A robot's tool is turned through a telescopic shaft made of two pairs of 14 mm steel rods. All four rods stand on a 28 mm circle, a quarter turn apart. Each half of the shaft needs a collar at the free end of its own pair, which also guides the other pair in two bought bushes, 16 mm outside and 20 mm long. The bushes must not creep out as the shaft slides with every pick. A rubber pad is glued to the face where the collar's own rods enter. The shaft turns with up to 16 N m. If the robot overruns, it is pulled to its full length with 2.4 kN, which passes through the collar into its own two rods. More than 35 mm of height would eat into the stroke. The collar moves with the arms, so it should be light. Demand is 200 a year.

What matters most is that the four bores agree, or the halves bind. So the collar is one block of 6061, with rod sockets and bush seats finished in a single set-up.

The sockets are 23 mm deep, and the rods are bonded in. In an overrun each takes 1.2 kN over π × 14 × 23 = 1,012 mm², only 1.2 MPa, and a side screw in each rod backs up the bond. The two collars share the 16 N m, so each of the four bushes sees 8 / 0.028 = 286 N, or 1 MPa on its 14 x 20 mm. Should one collar ever take it all, its bushes see 570 N, or 2 MPa.

The height of 27 mm leaves room beyond each bush for a small screw, whose tip stands over the bush's end and stops it from creeping that way; the rubber pad covers its other end. Outside, the block measures 51 mm across flats, which leaves 3.5 mm at the bushes and 4.5 mm at the rods. The corners carry nothing, so they are cut away.

CAD program (build123d, mm):

```python
"""Collar. Its own two rods enter at z = 0; the other two slide through its bushes."""

from math import cos, radians, sin, tan
from build123d import *

LEAD_IN = 0.5
SLIDE_D = 14
SLIDE_R = 14
COLLAR_FLATS, COLLAR_CORNER, COLLAR_H, COLLAR_LAP, ROD_SCREW_Z, BUSH_SCREW_Z = 51, 14, 27, 23, 6, 22
BUSH_D = 16
CUT = Mode.SUBTRACT


def polar(radius, angle):
    return radius * cos(radians(angle)), radius * sin(radians(angle))


def circle_of(pcd, count, first=0):
    return [polar(pcd / 2, first + 360 * k / count) for k in range(count)]


def level(points, z):
    return [(x, y, z) for x, y in points]


def facing(point, way):
    return Plane(point, z_dir=way).location


def turned(points):
    """A half section (radius, z), turned about Z."""
    with BuildPart() as solid:
        with BuildSketch(Plane.XZ):
            with BuildLine():
                Polyline(*points, close=True)
            make_face()
        revolve(axis=Axis.Z)
    return solid.part


def holes(points, way, d, depth, lead=0, point=False):
    """Holes that enter at the points and run along way; lead chamfers the mouth, point leaves a 140 degree drill point."""
    mouth = [(d / 2 + lead, 0), (d / 2, lead)] if lead else [(d / 2, 0)]
    tool = turned([(0, 0), *mouth, (d / 2, depth), (0, depth + point * d / 2 * tan(radians(20)))])
    return [facing(p, way) * tool for p in points]


PZ = (0, 0, 1)
COLLAR_SOCKETS, COLLAR_BUSHES = circle_of(2 * SLIDE_R, 2), circle_of(2 * SLIDE_R, 2, 90)
ROD_SCREW_SEATS = [((s * COLLAR_FLATS / 2, 0, ROD_SCREW_Z), (-s, 0, 0)) for s in (1, -1)]
BUSH_SCREW_SEATS = [((0, s * COLLAR_FLATS / 2, BUSH_SCREW_Z), (0, -s, 0)) for s in (1, -1)]

with BuildPart() as collar:
    with BuildSketch() as outline:
        Rectangle(COLLAR_FLATS, COLLAR_FLATS)
        chamfer(outline.vertices(), COLLAR_CORNER)
        fillet(outline.vertices(), COLLAR_CORNER)
    extrude(amount=COLLAR_H)
    chamfer(collar.faces().filter_by(Plane.XY).edges(), LEAD_IN)
    add(holes(level(COLLAR_SOCKETS, 0), PZ, SLIDE_D, COLLAR_LAP, LEAD_IN) + holes(level(COLLAR_BUSHES, 0), PZ, BUSH_D, COLLAR_H, LEAD_IN), mode=CUT)
    for seats, d in ((ROD_SCREW_SEATS, 4), (BUSH_SCREW_SEATS, 3)):
        for seat, way in seats:
            add(holes([seat], way, d, COLLAR_FLATS / 2 - SLIDE_R), mode=CUT)

result = collar.part
```
